To balance a camera, its shelf is moved up or down a bar that hangs from the tilt axis. Design the bar. Heights count down from that axis.

- Behind it, a flat hub has four 6-32 threads on a 34 mm circle, at 45° to the bar's length. The screws are 9.5 mm long and need 3.5 mm of thread.
- A hollow shaft stands 1.6 mm out of the hub, 27.5 mm across with a 19 mm bore. The bar is centred on it, and the bore stays open.
- In front rides a carriage with cheeks 31.85 mm apart and 6.35 mm deep. Its clamping stud travels from 43.9 to 75.6 mm.
- The stud's nut pulls from behind. Its boss is 14 × 7.9 mm with round ends, and its flange is 18.8 × 12.7 × 2.2 mm.
- A pinion passes 5.8 mm behind the bar, and the head of its screw 3.9 mm, so the nut should not stand out.
- Load: 26.7 N, 76 mm in front of the bar.
- 500 a year.

The bar is a guide, a clamp face and a bracket in one. I mill it from 6061-T6 flat bar, 38.1 × 6.35 mm, to 31.75 wide and 105.3 long, and anodise it. Both edges are milled, because the width of bought bar can be out by more than the cheeks' play. That play is 0.1 mm in width as milled, and about 0.075 once bar and carriage are anodised.

Nearly everything is cut from the back in one set-up. A slot 8 mm wide and 45.75 long lets the nut's boss travel the full 31.7 mm, and its ends are the stops. Round it a recess, 13.2 mm wide and 2.4 deep, takes the flange below the surface and leaves 3.95 mm for the knob to clamp.

The camera bends the bar with 26.7 × 0.0794 = 2.1 N m. The two full-thickness strips beside the recess, each 9.3 mm wide, see 17 MPa.

A 27.54 mm counterbore, 2 mm deep, centres the bar on the shaft, with a 19 mm hole beyond. On the front, seats sunk by 0.5 mm give the screws 3.7 mm of thread.

The model, in build123d:

```python
"""Slide bar. z = 0 is the back, against the hub. x counts down from the tilt axis; SLIDE_TOP, SLIDE_BOTTOM and KNOB_Z count up from it."""

import math
from build123d import *

IN = 25.4
EDGE = 0.3  # broken edges
CLEAR_D = 3.7
SPOT_D, SPOT_DEPTH = 6.1, 0.5  # sunk seats give the screws a full diameter of thread in the hub
SLIP = 0.04  # of the shaft's lip in the slide bar
LIP_D = 27.5
PILOT_DEPTH = 2
HUB_PCD = 34
HUB_SCREW = HUB_PCD / 2 * math.cos(math.radians(45))
SLIDE_W, SLIDE_T, SLIDE_R = 1.25 * IN, IN / 4, 2
SLIDE_TOP, SLIDE_BOTTOM, SLIDE_HOLE_D = 17.3, -88, 19
SLIDE_UP, SLIDE_DOWN = 3 / 8 * IN, 7 / 8 * IN
SLOT_W = 8
NUT_L, NUT_PLAY = 14, 0.2
RECESS_STEP = 2.4
RECESS_DEPTH = 2.4
KNOB_Z = -53.4
UNDER_TOP = (Align.CENTER, Align.CENTER, Align.MAX)
HUB_HOLES = [(x * HUB_SCREW, y * HUB_SCREW) for x, y in ((1, 1), (-1, 1), (-1, -1), (1, -1))]


def slide_outline():
    """+x points down the slide from the tilt axis."""
    with BuildSketch() as outline:
        with Locations((-(SLIDE_TOP + SLIDE_BOTTOM) / 2, 0)):
            RectangleRounded(SLIDE_TOP - SLIDE_BOTTOM, SLIDE_W, SLIDE_R)
    return outline.sketch


def slide_slot(step=0):
    with BuildSketch() as slot:
        with Locations((-KNOB_Z + (SLIDE_DOWN - SLIDE_UP) / 2, 0)):
            SlotOverall(SLIDE_UP + SLIDE_DOWN + NUT_L + 2 * step, SLOT_W + 2 * step)
    return slot.sketch


with BuildPart() as slide:
    extrude(slide_outline(), -SLIDE_T)
    chamfer(slide.edges().group_by(Axis.Z)[0] + slide.edges().group_by(Axis.Z)[-1], EDGE)
    CounterBoreHole(SLIDE_HOLE_D / 2, (LIP_D + SLIP) / 2, PILOT_DEPTH)
    Cone((LIP_D + SLIP) / 2, (LIP_D + SLIP) / 2 + EDGE, EDGE, align=UNDER_TOP, mode=Mode.SUBTRACT)
    with Locations(Plane.XY.offset(-SLIDE_T).reverse()), Locations(*HUB_HOLES):
        CounterBoreHole(CLEAR_D / 2, SPOT_D / 2, SPOT_DEPTH)
    extrude(slide_slot(), -SLIDE_T, mode=Mode.SUBTRACT)
    extrude(slide_slot(RECESS_STEP + NUT_PLAY), -RECESS_DEPTH, mode=Mode.SUBTRACT)

result = slide.part
```
